This part carries half the tow pull of a ground-rolling collector from a nose piece to a side bracket. Measured from the axle and the machine's middle, it lies 545 mm out in two coves for a 25.4 mm round, held by horizontal 1/4 inch bolts 21.5 and 186 mm ahead. Its front end slides into a tube of 25.8 mm bore that starts 941 mm ahead and 271 mm out, slants inward at 37°, and is pinched by a vertical 1/4 inch screw 959 mm ahead and 258 mm out. A snatch pulls with 200 N and bends it sideways by up to 109 N·m; a socket spanner must still reach a 7/16 inch nut on the axle line, just inside the arm. Left and right together come to 4,000 a year, outdoors, and low weight counts.

The coves and the slanting bore call for a 25.4 mm tube with one 37° bend, 578 mm ahead of the axle. I take 6061-T6 aluminium for its weight, with a 2.1 mm wall, powder coated.

The bolt holes decide the wall, because they cut the fibres that sideways bending loads most. There the section modulus falls from 828 to about 532 mm³, so 109 N·m gives 205 MPa against a yield of about 240 MPa.

The bend radius is 130 mm, five diameters, and the holes keep clear of it. The front end enters the other tube by 70 mm, and the pinch screw's hole is vertical, near the neutral axis of that bending. The rear end stops 9 mm ahead of the axle line, so a socket reaches the nut. All holes are 6.6 mm and go right through, so the same arm, turned over, serves the other side.

CAD program (CadQuery, mm):

```python
"""Arm."""

import math

import cadquery as cq

BRACKET_Y = 512.3
BRACKET_HALF = 18
REAR_BOLT, BOLT_SPAN = cq.Vector(-21.5, 0), 164.5
ARM_D = 25.4
ARM_WALL = 2.1
OVERLAP = 70
ARM_END = -9  # cut back from the axle, so that a socket reaches the adjusting nut
TUBE_HOLE = 6.6
SADDLE_T = 2
ARM_Y = BRACKET_Y + BRACKET_HALF + SADDLE_T + ARM_D / 2
KNEE_X = -578
SPLAY = 37
KNEE_R = 130
BOW_FROM, BOW_BOLT = 455, 22  # along the slant: knee to bow, bow's end to bolt
INWARD = cq.Vector(-math.cos(math.radians(SPLAY)), math.sin(math.radians(SPLAY)))
KNEE = cq.Vector(KNEE_X, -ARM_Y)
BOW_END = KNEE + INWARD * BOW_FROM
JOINT = BOW_END + INWARD * BOW_BOLT
ARM_TIP = BOW_END + INWARD * OVERLAP
ARM_BOLTS = [REAR_BOLT.x, REAR_BOLT.x - BOLT_SPAN]

# the knee's arc starts and ends this far from the corner
KNEE_TANGENT = KNEE_R * math.tan(math.radians(SPLAY / 2))
KNEE_OUT = KNEE + INWARD * KNEE_TANGENT

path = (
    cq.Workplane("XY")
    .moveTo(ARM_END, -ARM_Y)
    .lineTo(KNEE_X + KNEE_TANGENT, -ARM_Y)
    .tangentArcPoint((KNEE_OUT.x, KNEE_OUT.y), relative=False)
    .lineTo(ARM_TIP.x, ARM_TIP.y)
)

tube = (
    cq.Workplane("ZY", origin=(ARM_END, -ARM_Y, 0))
    .circle(ARM_D / 2)
    .circle(ARM_D / 2 - ARM_WALL)
    .sweep(path)
)

bolt_holes = (
    cq.Workplane("XZ", origin=(0, -ARM_Y, 0))
    .pushPoints([(x, 0) for x in ARM_BOLTS])
    .circle(TUBE_HOLE / 2)
    .extrude(ARM_D, both=True)
)

joint_hole = (
    cq.Workplane("XY")
    .moveTo(JOINT.x, JOINT.y)
    .circle(TUBE_HOLE / 2)
    .extrude(ARM_D, both=True)
)

result = tube.cut(bolt_holes).cut(joint_hole)
```
